This piece keeps a brushing hand (1 N) off two propellers in a wall-climbing rover. Air must pass freely, and every gram costs grip. Users replace it by hand.

Datum: top of the shell's rim, z up, origin mid-length.

- Rim: an oval with end centres at x ±34.5, outer radius 35.8, 0.8 thick and 2 high.
- Windows just outside the rim: every 18 degrees round the ends, counted from the x axis, and every 11.5 along the sides from x = 0. Each is at least 5.5 wide between radius 36.1 and 38.3.
- Moulding stubs on the rim, up to 0.5 high and under 3 wide, at 36 degrees either side of the x axis at both ends.
- Propellers: axes at x ±34.5. The front hub reaches z -4.8; blades stay below z -7 outside radius 30.

The moulds take four slides. We build 200,000 a year.

Light, open and removable by hand points to a thin hoop with spokes, moulded in PP, which bends at the clips without cracking.

The hoop is 1.3 wide and 1.7 high and sits on the rim. Spokes 1.1 x 1.6 cross over both propeller axes. One cross spoke, held firmly at its ends, bends about 4 mm under 1 N; the crossing ones share the load. The hub is 4.8 below, so this needs a test.

Spokes alone would not stop a fingertip: even with diagonal ones added, the largest gaps would pass a ball of 19, and the blades turn 5 to 7 below. So ribs 1 x 1 run both ways, 7 apart, and leave gaps of 6 at most. The tip of a test finger, rounded to a radius of 4, sinks in 1.4 and ends 0.4 below the top of the rim; gaps of 11 would let it through. The bending test is therefore done with a fingertip as well as a flat hand. The ribs weigh about 1.7 g, 1.2 more than the diagonals would, and with the spokes they cover some 26% of the opening instead of 9%, so the grip on a wall must be tested with them.

Twelve clips enter the windows. Eight have barbs that reach 0.6 under the rim. The four at 36 degrees have none, because no slide can reach them at that slant; they only locate, and are relieved 0.6 high over the stubs.

Lugs hang inside the rim with a gap of 0.2; they are flat, so where the rim curves their corners come within 0.09 of it. They limit sideways shift to about a seventh of the barbs' reach, and let the spokes prop the rim.

The model, in FreeCAD:

```python
"""Guard. z = 0 lies on the shell's rim."""

import math
import FreeCAD as App
import Part
from FreeCAD import Vector

DRAFT = 0.6
SLOPE = math.tan(math.radians(DRAFT))
LEAD_IN = 0.3

FAN_X = 34.5  # the propellers' axes, and the centres of the oval's ends
RIM_R, RIM_W, RIM_H = 35.8, 0.8, 2
WINDOW_ANGLE = 18
GUARD_H, HOOP_W, HOOP_ROUND = 1.7, 1.3, 0.45
SPOKE_W, SPOKE_H, STAR_D = 1.1, 1.6, 3.4
RIB_W, RIB_H, RIB_PITCH, RIBS = 1, 1, 7, 9  # ribs each way over a propeller, the one inside a spoke included; no gap is over 6, against fingertips
CORNER_CLIP_ANGLE = 2 * WINDOW_ANGLE
CLIP_W, CLIP_H, CLIP_IN, CLIP_T, CLIP_FLARE = 4.8, 6, 36.1, 1.3, 1.4
CLIP_RIB_W, CLIP_RIB_T = 2.6, 0.7
BARB, BARB_GAP = 0.6, 0.15  # the barb reaches nearly seven times as far under the rim as the guard can shift
STUB_ROOM_L, STUB_ROOM_H = 3, 0.6  # under each corner clip, for the stub of one of the shell's gates
LUG_L, LUG_T, LUG_H, LUG_GAP = 5.6, 0.7, 1.3, 0.2  # inside the rim: they keep it over the barbs, and let the spokes prop it


def on_oval(x, angle):
    """A place on the oval's centre line whose x axis points outward."""
    return App.Placement(Vector(x, 0, 0), App.Rotation(Vector(0, 0, 1), angle))


CORNER_CLIPS = [on_oval(end * FAN_X, 90 - 90 * end + way * CORNER_CLIP_ANGLE) for end in (1, -1) for way in (1, -1)]


def placed(shape, places):
    """A copy of the shape at each place."""
    return [shape.transformed(place.toMatrix()) for place in places]


def oval(radius, height):
    """A solid oval around both propellers' axes."""
    a, b = Vector(-FAN_X, -radius, 0), Vector(FAN_X, -radius, 0)
    c, d = Vector(FAN_X, radius, 0), Vector(-FAN_X, radius, 0)
    wire = Part.Wire([
        Part.LineSegment(a, b).toShape(),
        Part.Arc(b, Vector(FAN_X + radius, 0, 0), c).toShape(),
        Part.LineSegment(c, d).toShape(),
        Part.Arc(d, Vector(-FAN_X - radius, 0, 0), a).toShape(),
    ])
    return Part.Face(wire).extrude(Vector(0, 0, height))


def xz_prism(points, width):
    """A profile in x and z, extruded to the width across y = 0."""
    corners = [Vector(x, -width / 2, z) for x, z in points]
    return Part.Face(Part.makePolygon(corners + corners[:1])).extrude(Vector(0, width, 0))


def clip_plan(z, inset, flare):
    out, side, rib = CLIP_IN + CLIP_T - inset, CLIP_W / 2 - inset, CLIP_RIB_W / 2 - inset
    half = [(RIM_R - HOOP_W + 0.3, side + flare), (CLIP_IN - 0.1, side), (out, side), (out, rib + 0.3), (out + CLIP_RIB_T, rib)]
    if not flare:
        del half[1]  # the side is straight there
    points = [Vector(x, -y, z) for x, y in half] + [Vector(x, y, z) for x, y in half[::-1]]
    radius = 0.35
    edges, last = [], points[-1]
    for i, point in enumerate(points):
        if point.x > CLIP_IN:  # a rounded corner
            before = (points[i - 1] - point).normalize()
            after = (points[i + 1] - point).normalize()
            angle = before.getAngle(after) / 2
            reach = radius / math.tan(angle)
            middle = point + (before + after).normalize() * (radius / math.sin(angle) - radius)
            start, end = point + before * reach, point + after * reach
            edges.append(Part.LineSegment(last, start).toShape())
            edges.append(Part.Arc(start, middle, end).toShape())
            last = end
        else:
            edges.append(Part.LineSegment(last, point).toShape())
            last = point
    return Part.Wire(edges)


def guard_clip(barbed):
    """One clip, pointing outward along x; its barb catches under the shell's rim."""
    foot, catch, tip = GUARD_H - CLIP_H, -RIM_H - BARB_GAP, RIM_R - BARB
    barb = [(tip, catch - 0.4), (tip, catch), (CLIP_IN, catch)] if barbed else []
    clip = Part.makeLoft([clip_plan(0, 0, 0), clip_plan(foot, -foot * SLOPE * 2, 0)], True, True)
    # room for the rim, and the barb with its lead-in
    room = xz_prism([(RIM_R - HOOP_W, 0), (RIM_R - HOOP_W, foot), (CLIP_IN, foot), *barb, (CLIP_IN - (0 if barbed else -foot * SLOPE), 0)], 2 * CLIP_W)
    top = Part.Face(clip_plan(0, 0, CLIP_FLARE)).extrude(Vector(0, 0, GUARD_H))
    return clip.cut(room).fuse(top).removeSplitter()


def guard_spoke(start, end):
    start = Vector(*start, 0)
    way = Vector(*end, 0) - start
    spoke = Part.makeBox(way.Length, SPOKE_W, SPOKE_H, Vector(0, -SPOKE_W / 2, 0))
    top = [e for e in spoke.Edges if e.CenterOfMass.z > SPOKE_H - 0.01 and e.Length > 2 * SPOKE_W]
    spoke = spoke.makeFillet(SPOKE_W * 0.4, top)
    return spoke.transformed(App.Placement(start, App.Rotation(Vector(1, 0, 0), way)).toMatrix())


def guard_lug(length):
    """Under the hoop where it crosses +x, with a lead-in for the rim."""
    out = RIM_R - RIM_W - LUG_GAP
    return xz_prism([(out, GUARD_H / 2), (out - LUG_T, GUARD_H / 2), (out - LUG_T, -LUG_H), (out - LEAD_IN, -LUG_H), (out, 2 * LEAD_IN - LUG_H)], length)


hoop = RIM_R - HOOP_W / 2
guard = oval(RIM_R, GUARD_H).cut(oval(RIM_R - HOOP_W, GUARD_H))
guard = guard.fuse([Part.makeCylinder(STAR_D / 2, GUARD_H, Vector(x, 0, 0)) for x in (-FAN_X, 0, FAN_X)])
guard = guard.makeFillet(HOOP_ROUND, [e for e in guard.Edges if e.CenterOfMass.z > GUARD_H - 0.01])

lugs = placed(guard_lug(2 * FAN_X + LUG_L), [on_oval(0, 90), on_oval(0, -90)])  # all along the straight sides
lugs += placed(guard_lug(LUG_L), [on_oval(end * FAN_X, 90 - 90 * end + turn) for end in (1, -1) for turn in (-45, 0, 45)])
guard = guard.fuse(lugs).removeSplitter()

spokes = [guard_spoke((-FAN_X - hoop, 0), (FAN_X + hoop, 0))]
spokes += [guard_spoke((x, -hoop), (x, hoop)) for x in (-FAN_X, 0, FAN_X)]
guard = guard.fuse(spokes).removeSplitter()

# ribs both ways, which meet the spokes below their rounding
steps = [RIB_PITCH * (i - (RIBS - 1) / 2) for i in range(RIBS)]
ribs = [Part.makeBox(2 * (FAN_X + RIM_R), RIB_W, RIB_H, Vector(-FAN_X - RIM_R, y - RIB_W / 2, 0)) for y in steps]
ribs += [Part.makeBox(RIB_W, 2 * RIM_R, RIB_H, Vector(x + step - RIB_W / 2, -RIM_R, 0)) for x in (-FAN_X, FAN_X) for step in steps]
grid = ribs[0].multiFuse(ribs[1:]).removeSplitter().common(oval(hoop, RIB_H))
guard = guard.fuse(grid).removeSplitter()

clips = placed(guard_clip(barbed=True), [on_oval(FAN_X, 0), on_oval(-FAN_X, 180), *[on_oval(x, angle) for x in (-FAN_X, 0, FAN_X) for angle in (90, -90)]])
clips += placed(guard_clip(barbed=False), CORNER_CLIPS)  # no slide reaches the slanted clips, so they only locate
guard = guard.fuse(clips).removeSplitter()
stub_room = Part.makeBox(2 * HOOP_W, STUB_ROOM_L, STUB_ROOM_H, Vector(CLIP_IN - 2 * HOOP_W, -STUB_ROOM_L / 2, 0))
guard = guard.cut(placed(stub_room, CORNER_CLIPS)).removeSplitter()

result = guard
Part.show(result)
```
